- Links the top pivot of a finger linkage to a saddle on the finger.
- Datum: the top pivot's axis, along y; the crank there has its side face at y −1.5, and this part runs on its −y side.
- Second pivot: parallel, 44 mm away. The saddle's cheek stands 6 mm from that axis, in the same plane as this part. It rises 12.5 mm over the axis, its top corner rounded by 4 mm; with the little finger raised, the line between the pivots leans 22° from upright toward it.
- At both pivots: an aluminium bush with a knurl 4.7 mm over its ridges and a 7.4 mm flange on the outside. Its inner face meets a bearing at y −1.5; the flange's inner face lies at y −5.
- Load: 5 N along y at the top pivot, the part's share of a snag. It must not bend far, or it rubs on its neighbours.
- Worn indoors, damp from sweat.
- Quantity: 1,500 a year.

Strength is easy here: 5 N on a 38 mm lever over 6.7 mm³ is 28 MPa. Stiffness decides. The same 4.6 × 3 mm shank in printed PA12 would bend about 5 mm; in damp PA6-GF30, at some 6,000 MPa, it bends about 1.5 mm. At 1,500 a year it is moulded.

The link lies from y −2 to −5, which leaves 0.5 mm to the crank. Its eyes are 9 mm across: 2.25 mm of wall round the bush, and 1.5 mm of clearance to the saddle's cheek. The bush holes are drilled to 4.5 mm after moulding, so the knurl bites into a true hole. The pivot's clamp force stays in the metal.

The shank bows about 4.4 mm off the straight line, in a 22 mm radius, away from the saddle's cheek. With the little finger raised, a straight shank would overlap the cheek's corner by 0.2 mm; this one clears it by 2.5 mm. Blends of 4 mm run into the eyes, the side walls have 1° of draft, and the edge on the crank's side is rounded by 0.4 mm.

The model, in FreeCAD:

```python
"""Curved coupler."""

import math
import FreeCAD as App
import Part
from FreeCAD import Vector

LEAD_IN = 0.3
CURVED = 44
LINK_T = 3
SHANK = 4.6
COUPLER_EYE = 9
BLEND = 4
SAG, SAG_AT, SAG_R = 5, 25, 22  # the curved coupler's knee, from the apex
STAND_OFF = 0.5
DRAFT = 1
EDGE_R = 0.4
COUPLER_Y = -LINK_T / 2 - STAND_OFF  # its face toward the crank
EYE_BORE = 4.5


def bore(d, depth, mouth):
    """The room of a hole from its mouth toward +y, with its lead-in."""
    axis = Vector(0, 1, 0)
    lead_in = Part.makeCone(d / 2 + LEAD_IN, d / 2, LEAD_IN, mouth, axis)
    shaft = Part.makeCylinder(d / 2, depth - LEAD_IN, mouth + axis * LEAD_IN, axis)
    return lead_in.fuse(shaft)


def arc_points(centre, r, a, b):
    """Start, middle and end of the short arc from direction a to direction b."""
    a = Vector(a).normalize()
    b = Vector(b).normalize()
    middle = (a + b).normalize()
    return [centre + d * r for d in (a, middle, b)]


def outline(y, inset):
    """The coupler's outline at y, drawn in all round by inset."""
    half = SHANK / 2 - inset
    eye_r = COUPLER_EYE / 2 - inset
    blend_r = BLEND + inset

    first = Vector(0, y, 0)
    apex = Vector(SAG_AT, y, -sag)
    last = Vector(length, y, 0)

    # directions of the two legs, and their normals on the upper side
    u = (apex - first).normalize()
    v = (last - apex).normalize()
    nu = Vector(-u.z, 0, u.x)
    nv = Vector(-v.z, 0, v.x)
    knee = apex + (nu + nv) * (SAG_R / (1 + nu.dot(nv)))

    # centres of the blends between shank and eyes
    side = half + blend_r
    reach = math.sqrt((eye_r + blend_r) ** 2 - side ** 2)
    top_first = first + u * reach + nu * side
    low_first = first + u * reach - nu * side
    top_last = last - v * reach + nv * side
    low_last = last - v * reach - nv * side

    a = arc_points(top_first, blend_r, first - top_first, nu * -1)
    b = arc_points(knee, SAG_R - half, nu * -1, nv * -1)
    c = arc_points(top_last, blend_r, nv * -1, last - top_last)
    d = arc_points(low_last, blend_r, last - low_last, nv)
    e = arc_points(knee, SAG_R + half, nv * -1, nu * -1)
    f = arc_points(low_first, blend_r, nu, first - low_first)

    curves = [
        Part.Arc(*a),
        Part.LineSegment(a[2], b[0]),
        Part.Arc(*b),
        Part.LineSegment(b[2], c[0]),
        Part.Arc(*c),
        Part.Arc(c[2], last + v * eye_r, d[0]),
        Part.Arc(*d),
        Part.LineSegment(d[2], e[0]),
        Part.Arc(*e),
        Part.LineSegment(e[2], f[0]),
        Part.Arc(*f),
        Part.Arc(f[2], first - u * eye_r, a[0]),
    ]
    return Part.Wire([curve.toShape() for curve in curves])


length = CURVED
sag = SAG

# the sides draw in toward the crank
wide = outline(COUPLER_Y - LINK_T, 0)
narrow = outline(COUPLER_Y, LINK_T * math.tan(math.radians(DRAFT)))
link = Part.makeLoft([wide, narrow], True, True)

rim = [e for e in link.Edges if e.CenterOfMass.y > COUPLER_Y - 0.01]
link = link.makeFillet(EDGE_R, rim)

for x in (0, length):
    link = link.cut(bore(EYE_BORE, LINK_T, Vector(x, COUPLER_Y - LINK_T, 0)))

result = link
Part.show(result)
```
